The rotor's belt drive has a guard that stands on three of these supports. All distances run outward from the crusher case's outer wall, where each support begins.

- **Back sheet:** 3 thick, inner face at 282, with a 30.5 hole for each support.
- **Removable front:** a cover with a 265 deep rim. The rim meets the back sheet at 285. The cover's inner face lies at 550. It is 3 thick, with a 14 hole per support for an M12 x 30 screw.
- **Weight:** about 33 kg for the back sheet and 67 kg for the front, shared by three.
- **Room:** at the tightest support the back of the belt runs 49 from the support's axis, beyond the back sheet.

The guard may only come off with a tool. It works outdoors in dust and rain, on a machine that shakes. We build 40 machines a year, so 120 pieces.

The supports have to hold two sheets at two distances, and the front must come off alone. I turn each post from 40 bar in S235, which welds straight to the case.

It stays 40 thick for 282, then steps down to 28. The back sheet slips over the thin part and rests on the shoulder. The front's rim traps it there, because 282 + 3 + 265 = 550, the length of the post. So the back sheet needs no screws of its own.

The back sheet's 30.5 holes leave 1.25 all round the thin part, because posts welded to the case can easily stand 1 off. A thin part of 30 would leave only 0.25, and the sheet would bind on its way to the shoulder.

The end has an M12 thread 35 deep. The screw uses 27 of it after passing the cover.

The thin part also leaves 35 to the belt at the tight spot.

With the front's weight taken at the tip, the root sees (110 N × 283 + 220 N × 550) / 6,280 mm³ = 24 MPa. At the shoulder, the thin part sees 220 N × 268 / 2,155 mm³ = 27 MPa. That leaves plenty for shaking.

CAD program (OpenSCAD, mm):

```openscad
// Guard post. z = 0 is its outer end, against the cover; the case's wall is at z = -550.

$fn = 96;

M12 = 12;
CASE_HALF = 600;
CASE_T = 30;
CASE_OUT = CASE_HALF + CASE_T;
GUARD_Y = 1180;
GUARD_POST_D = 28;  // 1.25 all round in the back sheet's 30.5 holes
GUARD_POST_SHOULDER_D = 40;
GUARD_POST_THREAD = 35;
GUARD_DEPTH = 265;
PANEL_T = 3;
eps = 0.01;

// Hole that goes down the z axis from the origin.
module drill(diameter, depth) {
    translate([0, 0, -depth])
        cylinder(d = diameter, h = depth + eps);
}

difference() {
    translate([0, 0, CASE_OUT - GUARD_Y]) {
        cylinder(d = GUARD_POST_D, h = GUARD_Y - CASE_OUT);
        // shoulder
        cylinder(d = GUARD_POST_SHOULDER_D, h = GUARD_Y - GUARD_DEPTH - PANEL_T - CASE_OUT);
    }
    drill(M12, GUARD_POST_THREAD);
}
```
